- Roll control flap at the trailing edge of a foam glider's left wing.
- Datum: the hinge line, which lies in the wing's flat sole. Stations run outboard from the aircraft's centre.
- Opening in the wing: stations 127 to 453, its front wall upright, 0.5 mm ahead of the hinge line.
- The flap continues the wing's section: about 9 mm thick at the hinge, ending at the wing's trailing edge, 25 mm behind it.
- Hinge: thin film stuck across the sole, and a second film lining the gap above.
- Moves 20° up and down. Air load 15 N mm about the hinge at 20 m/s.
- A control horn sits on the sole at station 163, its 10 × 14 mm base centred 10.5 mm behind the hinge. A plate of the same size on top has two 4.6 mm posts, 6 mm long, 4.2 mm to each side of that centre.
- Foam tools fill 3 mm or more. 20,000 a year.

With only 15 N mm on it, the flap can be plain bead foam, moulded like the wing whose section it continues. It is 324 mm long, which leaves 1 mm at each end of the opening, and its trailing edge is 3.1 mm, so the tool still fills it.

The hinge is at the sole, so the upper part of the nose must give way when the flap rises. Above a 1 mm upright land the nose leans back by 30°, which clears the 20° of travel and leaves a V for the inner film.

Two 4.8 mm holes pass the plate's posts. On top I cut a flat seat 6.4 mm above the sole. The posts are 6 mm long, so the foam toward the hinge is squeezed by 0.4 mm and the fittings can't rattle. Toward the trailing edge the section is already thinner than that.

CAD program (CadQuery, mm):

```python
"""Left aileron, drawn where it lies in the aircraft. x: outboard from the aircraft's centre, y: aft from its nose, z: up from its skid.
The hinge line lies at z = 68, and passes y = 425.4 at station 163."""

import math
import cadquery as cq

SOLE_Z = 68
WING = [(42, 261, 455, 23), (490, 278, 438, 17)]  # station, leading edge, trailing edge, thickness
CLARK_Y_UPPER = [(100, 0), (90, 2.8), (80, 5.22), (70, 7.35), (60, 9.15), (50, 10.52), (40, 11.4), (30, 11.7), (20, 11.36), (10, 9.6), (5, 7.9), (1.25, 5.45), (0, 3.5)]
CLARK_Y_LOWER = [(1.25, 1.93), (5, 0.93), (10, 0.42), (20, 0)]
CLARK_Y_DEPTH = 11.7
EDGE_T = 3.1  # trailing edge, as thin as foam fills
AILERON_X, AILERON_CHORD, AILERON_HORN_X = (128, 452), 25, 163
HINGE_GAP = 0.5
BEVEL = 30
GRIP, GRIP_SQUEEZE = 6, 0.4  # between a horn and its backing plate, and by how much the foam there is thicker
HORN_U = 10.5
HORN_L = 10
HORN_W = 14
HORN_SCREW_V = 4.2
POST_HOLE_D = 4.8


def wing_section(row):
    x, lead, trail, thick = row

    def at(u, h, lip=0):
        return (lead + (trail - lead) * u / 100, SOLE_Z + thick * h / CLARK_Y_DEPTH + lip)

    ordinates = CLARK_Y_UPPER + CLARK_Y_LOWER
    run = [0]
    for a, b in zip(ordinates, ordinates[1:]):
        run.append(run[-1] + math.dist(a, b))
    skin = [at(u, h, EDGE_T * (u / 100) ** 3) for u, h in CLARK_Y_UPPER] + [at(u, h) for u, h in CLARK_Y_LOWER]
    return (
        cq.Workplane("YZ", origin=(x, 0, 0))
        .spline(skin, parameters=run)
        .lineTo(*at(100, 0))
        .close()
        .val()
    )


SWEEP = math.atan2(WING[0][2] - WING[1][2], WING[1][0] - WING[0][0])
AILERON_Y = WING[0][2] - (AILERON_HORN_X - WING[0][0]) * math.tan(SWEEP) - AILERON_CHORD
# local x: aft from the hinge line, y: outboard along it, z: down
AILERON_HINGE = cq.Plane((AILERON_HORN_X, AILERON_Y, SOLE_Z), (math.sin(SWEEP), math.cos(SWEEP), 0), (0, 0, -1))
AILERON_SPAN = tuple(x - AILERON_HORN_X for x in AILERON_X)


def make_left_aileron():
    """The flap, bevelled so that it can fold, with a parallel seat for the backing plate."""
    frame, span = AILERON_HINGE, AILERON_SPAN
    panel = cq.Workplane(obj=cq.Solid.makeLoft([wing_section(row) for row in WING], True))
    across = cq.Plane(frame.toWorldCoords((0, span[1], 0)), frame.xDir, -frame.yDir)
    nose = [(HINGE_GAP, 8), (HINGE_GAP, -1), (HINGE_GAP + 11 * math.tan(math.radians(BEVEL)), -12), (60, -12), (60, 8)]
    seat_l = HORN_U + HORN_L / 2 + 0.3
    seat = (
        cq.Workplane(frame)
        .workplane(offset=-GRIP - GRIP_SQUEEZE)
        .center(seat_l / 2, 0)
        .rect(seat_l, HORN_W + 0.6)
        .extrude(-5)
    )
    holes = (
        cq.Workplane(frame)
        .pushPoints([(HORN_U, HORN_SCREW_V), (HORN_U, -HORN_SCREW_V)])
        .circle(POST_HOLE_D / 2)
        .extrude(8, both=True)
    )
    return (
        cq.Workplane(across)
        .polyline(nose)
        .close()
        .extrude(span[1] - span[0])
        .intersect(panel)
        .cut(seat)
        .cut(holes)
    )


result = make_left_aileron()
```
